Each support leg of a pallet stacker ends in a small rocker that holds two floor rollers. This part is the pivot that the rocker swings on, about 5 degrees each way, whenever the floor is uneven.

Measure from the leg's middle plane. Two leg bars, each 15 mm thick, stand from 45 to 60 mm on either side, with reamed 20 mm holes. The rocker's two plates are centred at 40.5 mm on either side and carry dry bushes, 20 mm bore and 8 mm long. An M6 set screw comes down into each bar's hole from above, at 52.5 mm.

The leg carries up to 9.3 kN. A fork passes 4 mm outside each bar, so nothing may stand out there. Fitters push the part in from the side, with the rocker already in the leg. Wet floors after cleaning are possible. Yearly need: 600.

With only 4 mm beside the leg there is no room for a head or a circlip, so the pin is plain and 120 mm long, flush with both bars. The set screws hold it. Each stands in a groove turned right round the pin, 7 mm wide and down to 18 mm diameter, so the fitter need not find an angle. The grooves also keep any burr from the screws below the surface, and the pin still slides out.

The diameter is 19.94 mm, which passes both bars and both bushes by hand. Ends are chamfered by 1 mm to lead it in.

Each side carries 4.65 kN over a lever of 12 mm between plate and bar. That is 56 N m, or 72 MPa in bending, which C45 bears easily. At the grooves' inner edge 2.3 kN × 9 mm = 21 N m is left, or 37 MPa.

It is turned from bar and zinc plated against wet floors.

The part in build123d (millimetres):

```python
"""Roller pin. The rocker's pivot slides through both bars and ends flush, so that the fork passes over it; a set screw stands in each groove."""

from build123d import *

def both_sides(points):
    """Half an outline (u, v) and its mirror image across the u axis, counter-clockwise."""
    return [(u, -v) for u, v in points] + [(u, v) for u, v in reversed(points) if v]


def pair(v):
    return -v, v


def turned(points):
    """A solid of revolution about z, from its (radius, z) outline."""
    with BuildPart() as body:
        with BuildSketch(Plane.XZ):
            Polygon(*points, align=None)
        revolve(axis=Axis.Z)
    return body.part


LEG_W = 120
LEG_BAR_T = 15
LOAD_PIN = 20
PIN_PLAY = 0.06
PIN_GROOVE = (7, 1)

r, end, (wide, deep) = (LOAD_PIN - PIN_PLAY) / 2, LEG_W / 2, PIN_GROOVE
outer, inner = (end - LEG_BAR_T / 2 + half for half in pair(wide / 2)[::-1])

result = turned(both_sides([(0, end), (r - 1, end), (r, end - 1), (r, outer), (LOAD_PIN / 2 - deep, outer), (LOAD_PIN / 2 - deep, inner), (r, inner)]))
```
